The stator of a robot joint's frameless motor needs a case that holds it, centres the plates at both ends and leads its heat away. The stator is 105 mm in diameter with a 28 mm stack; its windings are 101 mm across and stand 4 mm out at each end. The front plate has a spigot of 102.98 mm and the rear plate one of 105.04 mm, each 2 mm long, and both plates are 135 mm outside. Twelve M6 tie screws on a 120 mm circle clamp the whole stack. Peak motor torque is 7.2 Nm, and the air may be at 45 °C. We need 600 cases a year.

Aluminium 6061-T6 carries the heat and turns well from thick tube. The length follows from what lies inside: 28 mm of stack, two 4 mm windings, two 2 mm spigots and 1 mm of air at each end make 42 mm.

The bore is 105.06 mm for most of its length, which leaves 0.03 mm all round for adhesive. Torque asks little of the bond: 7.2 Nm on a 52.5 mm radius is 137 N over 9200 mm², or 0.015 MPa. Heat asks far more. Aluminium grows by about 12 millionths per degree more than the stator's steel, so between 20 and 100 °C the case would draw away by 0.05 mm all round, which is more than the film's thickness, and a bond cured cold could tear. The stator must therefore be bonded with a heat-curing epoxy at about 120 °C, with enough of it to fill the 0.09 mm that the gap then measures. As the parts cool, the case closes on the stator and keeps the film in compression. It also stays stretched by up to 0.06 mm all round, while the plates' spigots have only 0.01 mm of play, so seats bored to size beforehand would no longer centre the plates. Both seats must therefore be bored 0.15 mm small in diameter, which still lets the stator into the hot case, and finished to 105.06 and 103 mm after bonding, with the case held true by the stator's bore and the windings covered. At the front, the last 7 mm close to 103 mm. That shoulder sets the stator's position during bonding, lets the windings pass, and receives the front plate's spigot.

The outside is 135 mm, flush with the plates. The 6.6 mm holes for the tie screws then run in the middle of a 15 mm wall, with about 4 mm of metal on either side.

The part in CadQuery (millimetres):

```python
"""Motor case 40."""

import cadquery as cq

CLEAR = {3: 3.4, 4: 4.5, 5: 5.5, 6: 6.6, 8: 9, 12: 13.5}
BOND = 0.06
LEAD = 0.5
PLATE_T = 13
PROUD = 2
RING_COUNT = 12

# z runs toward the output, from the housing's face
m = 6  # screws of the bearing, the case and the rim
cross_w = 22  # width of the crossed-roller bearing
spline_pcd = 120  # bolt circle of the circular spline
hub_t = 10
gear_d, gear_l = 135, 53
stator_d, stack, room = 105, 28, 42

z_cross = PROUD - cross_w
z_hub = z_cross - hub_t
z_front = z_hub - gear_l
z_motor = z_front - PLATE_T
z_stack = z_motor - (room - stack) / 2
z_rear = z_motor - room

r, bore = gear_d / 2, stator_d / 2

result = (
    cq.Workplane("XZ")
    .polyline([
        (bore - 1, z_motor),
        (r, z_motor),
        (r, z_rear),
        (bore + BOND / 2, z_rear),
        (bore + BOND / 2, z_stack),
        (bore - 1, z_stack),
    ])
    .close()
    .revolve(360, (0, 0), (0, 1))
    .faces("<Z or >Z")
    .edges()
    .chamfer(LEAD)
    # Clearance holes in line with tapped ones.
    .copyWorkplane(cq.Workplane("XY", origin=(0, 0, z_motor)))
    .polarArray(spline_pcd / 2, 180 / RING_COUNT, 360, RING_COUNT)
    .hole(CLEAR[m])
)
```
